This is the left half of a spraying drone's landing gear. Datum: x to the left from the centre plane, y aft, z up from the ground.

- It hangs from two vertical sockets at x = 180: the front one at y -275 with its upper end at z 490, the rear one at y 341 and z 500. Each is 25.25 mm in bore and 40 mm deep, with an M5 cross bolt along x, 20 mm below its upper end.
- Cross braces to the other side clamp on 25 mm round legs at z 290 (front) and z 212 (rear).
- For stability, ground contact is at x = 246 and reaches at least from y -280 to y 370.
- It must not rock on a ridge 80 mm high under its middle.
- Worst landing: the whole 110 kg aircraft on this side at twice gravity, 2.2 kN.
- Stubble, mud and crop chemicals. 1,000 a year.

One bent tube does the whole job without a weld, which would soften the alloy just where the legs bend. The sockets call for 25 mm; I take a 2 mm wall.

The tube leaves the sockets upright, and below z 430 the legs lean out by 9° to reach the wide track. In the worst landing each leg carries 1.08 kN at an offset of 66 mm. That is 71 N m at the socket's mouth on a section modulus of 770 mm³, or 92 MPa from the sideways offset alone, without help from the braces. 6061-T6 has ample margin.

Between its two feet the runner arches up, with 88 mm free underneath. The skid therefore stands on its ends and clears a ridge in the middle.

All bends share one centreline radius of 50 mm, twice the diameter, so one tool makes them. The tube is bent soft and aged afterwards, then drilled for the cross bolts and powder coated.

The model, in build123d:

```python
"""Left skid."""

from functools import cache
from math import radians, tan
from build123d import *

CLEAR = {3: 3.4, 4: 4.5, 5: 5.5, 6: 6.6}  # ISO 273 clearance holes
BEAM_Z = {"front": (490, 634), "rear": (507, 583)}
SIDE_Z = (500, 590)
SKID_D, SKID_WALL, SKID_BEND, SKID_X, LEG_X, KNEE_Z, ARCH_Z = 25, 2, 50, 246, 180, 430, 101
LEG_Y = {"front": -275, "rear": 341}
TOE_Y = {"front": -376, "rear": 474}
ARCH_Y = (-232, -143, 215, 328)
LEG_TOP = {"front": BEAM_Z["front"][0], "rear": SIDE_Z[0]}
LEG_BOLT_DOWN = 20
CUT = Mode.SUBTRACT


def posts(places, d, start, end, draft=0, mode=Mode.ADD, on=Plane.XY):
    """Round posts along the plane's normal, d across at their start."""
    length = abs(end - start)
    tip = d / 2 - length * tan(radians(draft))
    feet = [Plane(on.from_local_coords((x, y, start)), x_dir=on.x_dir, z_dir=on.z_dir * (end - start)) for x, y in places]
    add([Solid.make_cone(d / 2, tip, length, f) if draft else Solid.make_cylinder(d / 2, length, f) for f in feet], mode=mode)


def holes(places, d, start, end, draft=0, on=Plane.XY):
    posts(places, d, start, end, draft, CUT, on)


def on_skid(y, z):
    """A point in the left skid's leaning plane."""
    return Vector(SKID_X + (LEG_X - SKID_X) * (z - SKID_D / 2) / (KNEE_Z - SKID_D / 2), y, z)


SKID_CORNERS = [Vector(LEG_X, LEG_Y["front"], LEG_TOP["front"] - 1), on_skid(LEG_Y["front"], KNEE_Z), on_skid(TOE_Y["front"], SKID_D / 2),
                *[on_skid(y, z) for y, z in zip(ARCH_Y, (SKID_D / 2, ARCH_Z, ARCH_Z, SKID_D / 2))],
                on_skid(TOE_Y["rear"], SKID_D / 2), on_skid(LEG_Y["rear"], KNEE_Z), Vector(LEG_X, LEG_Y["rear"], LEG_TOP["rear"] - 1)]
SKID_BOLTS = [(LEG_Y[end], LEG_TOP[end] - LEG_BOLT_DOWN) for end in LEG_Y]


@cache
def make_left_skid():
    with BuildPart() as p:
        with BuildLine():
            start = SKID_CORNERS[0]
            for before, corner, after in zip(SKID_CORNERS, SKID_CORNERS[1:], SKID_CORNERS[2:]):
                into, out = (corner - before).normalized(), (after - corner).normalized()
                setback = SKID_BEND * tan(radians(into.get_angle(out) / 2))
                Line(start, corner - into * setback)
                TangentArc(corner - into * setback, corner + out * setback, tangent=into)
                start = corner + out * setback
            Line(start, SKID_CORNERS[-1])
        with BuildSketch(Plane(SKID_CORNERS[0])):
            Circle(SKID_D / 2)
            Circle(SKID_D / 2 - SKID_WALL, mode=CUT)
        sweep()
        holes(SKID_BOLTS, CLEAR[5], LEG_X - 20, LEG_X + 20, on=Plane.YZ)
    return p.part


result = make_left_skid()
```
